Each of the 24 slots in a small 230 V stator needs its mouth closed, so that no wire can reach the rotor. That makes 480,000 pieces a year.

Radii are from the motor's axis. The stator core is 140 mm long, with a bore radius of 20 mm; the rotor's surface runs at 19.7 mm. A slot begins at radius 20.8 mm and opens to the bore through a 1.8 mm gap. Its side walls carry a 0.25 mm insulating liner that is open toward the bore and stands 2 mm out of the core at each end. Between the liner's walls the slot is 2.7 mm wide at its front and widens outward by 7.5 degrees a side.

The piece is drawn in lengthwise together with the coils, and everything is varnished afterwards. It lies in warm oil. Leave the copper as much of the slot as you can.

A flat strip across the slot would leave a path for a wire at each edge. This wedge is a channel instead: a rounded front toward the bore and two legs that lap inside the liner. The wires behind press the legs against the liner and keep the joint shut.

It is 0.25 mm polyester film, which insulates, stands warm oil and takes little room from the copper. A strip about 7 mm wide is die-cut and folded hot over a form. At this number that needs only simple tools.

The front touches radius 20.8 mm, so it stays 0.8 mm back from the stator's bore. The legs end at radius 23.6 mm. Their straight part, about 1.5 mm long, lies flat on the liner and follows its 7.5 degree slope. The length is 140 + 2 × 2 = 144 mm, so the wedge ends level with the liner and covers the wires where they leave the core.

The model, in build123d:

```python
"""Slot wedge. A channel of film whose legs lap inside the liner."""

from math import cos, pi, sin, tan
from build123d import *

CORE_L = 140
SLOTS, SLOT_FRONT, SLOT_CENTRE, SLOT_ROUND, WEDGE_LAP = 24, 20.8, 28.5, 2.6, 2.8
LINER_T = 0.25
LINER_CUFF = 2
LINER_L = CORE_L + 2 * LINER_CUFF


def slot(inset=0, front=SLOT_FRONT, rounded=False):
    """A round-backed slot between parallel teeth; the wedge rounds its front too."""
    r, lean = SLOT_ROUND - inset, pi / SLOTS
    x, y = SLOT_CENTRE - r * sin(lean), r * cos(lean)
    start = front + r - (SLOT_CENTRE - front) * sin(lean) if rounded else front
    mouth = y - (x - start) * tan(lean)
    with BuildSketch() as outline:
        with BuildLine():
            mirror(Line((x, y), (start, mouth)), Plane.XZ)
            ThreePointArc((x, -y), (SLOT_CENTRE + r, 0), (x, y))
            if rounded:
                ThreePointArc((start, -mouth), (front, 0), (start, mouth))
            else:
                Line((start, -mouth), (start, mouth))
        make_face()
    return outline.sketch


def inside_wedge():
    return slot(2 * LINER_T, SLOT_FRONT + LINER_T, rounded=True)


with BuildPart() as wedge:
    with BuildSketch():
        add(slot(LINER_T, rounded=True))
        add(inside_wedge(), mode=Mode.SUBTRACT)
        Rectangle(2 * (SLOT_FRONT + WEDGE_LAP), 2 * SLOT_ROUND, mode=Mode.INTERSECT)
    extrude(amount=LINER_L)

result = wedge.part
```
